A finger trigger on a servo horn needs something to bring it back. The trigger turns 58°, and the finger sits about 27 mm from the axis. It should feel at least 3 N at rest and no more than 7 N fully pulled.

Datum is the servo's axis at its case face. The horn is 16 across. Between the case face and the trigger's plate there is 5.75 mm along the axis. The fixed end can use a 1.6 mm hole in the case, parallel to the axis and 22.5 and 8 mm from it. The other end pushes on a peg on the trigger: its bearing side is 9.75 from the axis line and its centre 7 along the leg. Seen from the trigger, with the hole 22.5 to the right of the axis and 8 below it, the resting peg's bearing side is to the left of the axis and its centre above it, and a pull turns it clockwise.

200 a year, pulled many times an hour, indoors.

A torsion spring fits the free room round the horn. The wire is 1.1 mm spring steel. Installed, it makes 3.26 turns at 18.4 mean diameter and 1.2 pitch, so the coil fills about 5 of the 5.75 mm.

The program draws the spring free, as it is to be coiled: 3.06 turns at 19.6 mean diameter and 1.28 pitch, with the straight leg 70° short of its fitted place. Coiled to the fitted shape it would have no preload, and give nothing at rest and 2.8 N pulled.

It is fitted wound by 70°, and a full pull makes that 128°. Torque is E·I·θ / L = 206,000 x 0.072 x θ / 198 mm, or 1.3 N mm per degree: about 90 N mm at rest and 165 pulled, hence 3.3 and 6.1 N at the finger. Stress peaks near 32 x 165 / (π x 1.1³) = 1,260 MPa, some 5% more with the coil's curvature. Ordinary hard-drawn wire, of about 1,750 MPa tensile strength, bears that once but not for a million pulls: about a mean of 1,025 MPa it takes a swing of some 240 either way, and a full pull makes 300. The wire must be music wire, of about 2,180 MPa, which takes some 385.

Winding tightens the coil to about 17.5 mean, which still clears the horn by 0.2 all round. One leg ends in a hook that stands in the case's hole; the other is straight, 9 long, and bears on the peg.

The part in build123d (millimetres):

```python
"""Trigger spring, drawn free; fitting winds it by 70°. A torsion spring round the horn, with its coil along z. It starts at the hook that stands in the servo's case.
The origin is on the coil's axis; once fitted, that is the servo's axis, 1 mm out from the case face. z points away from the case and y along the fixed leg."""

import math
from build123d import *

SERVO_L = 34
SERVO_NEAR = 9.5
SERVO_MID = SERVO_L / 2 - SERVO_NEAR
CASE_PITCH_X, CASE_PITCH_Y = 30, 16
FAR_HOLES = [(SERVO_MID + CASE_PITCH_X / 2, s * CASE_PITCH_Y / 2) for s in (1, -1)]
SPRING_WIRE = 1.1
SPRING_R = 9.2  # radius and pitch as fitted
SPRING_PITCH = 1.2
SPRING_PRELOAD = 70
SPRING_MOVING_LEG = 9
SPRING_HOOK_R = 2.2
SPRING_HOOK_L = 3
SPRING_ANCHOR = Vector(FAR_HOLES[0][0] + 0.2, FAR_HOLES[0][1])  # the fixed leg hooks into this corner hole of the servo
SPRING_FIXED_LEG = math.sqrt(SPRING_ANCHOR.length ** 2 - SPRING_R ** 2)
SPRING_LEAN = math.degrees(math.atan2(SPRING_R, SPRING_FIXED_LEG) - math.atan2(SPRING_ANCHOR.Y, SPRING_ANCHOR.X))
SPRING_WIND = 3.25 * 360 + SPRING_LEAN
SPRING_FREE_WIND = SPRING_WIND - SPRING_PRELOAD
SPRING_FREE_R = SPRING_R * SPRING_WIND / SPRING_FREE_WIND  # the same length of wire in fewer turns
SPRING_HOOK_TIP = (SPRING_FREE_R, SPRING_FIXED_LEG, -SPRING_HOOK_R - SPRING_HOOK_L)

rise = SPRING_PITCH * SPRING_WIND / 360  # the same free and fitted
with BuildPart() as spring:
    with BuildLine() as path:
        coil = Helix(rise * 360 / SPRING_FREE_WIND, rise, SPRING_FREE_R, lefthand=True)
        FilletPolyline(SPRING_HOOK_TIP, (SPRING_FREE_R, SPRING_FIXED_LEG, 0), (SPRING_FREE_R, 2 * SPRING_WIRE, 0), radius=SPRING_HOOK_R)
        Spline((SPRING_FREE_R, 2 * SPRING_WIRE, 0), coil @ 0, tangents=[(0, -1, 0), coil % 0])
        Line(coil @ 1, coil @ 1 + (coil % 1) * SPRING_MOVING_LEG)
    with BuildSketch(Plane(SPRING_HOOK_TIP)):
        Circle(SPRING_WIRE / 2)
    sweep(path=path.wire())

result = spring.part
```
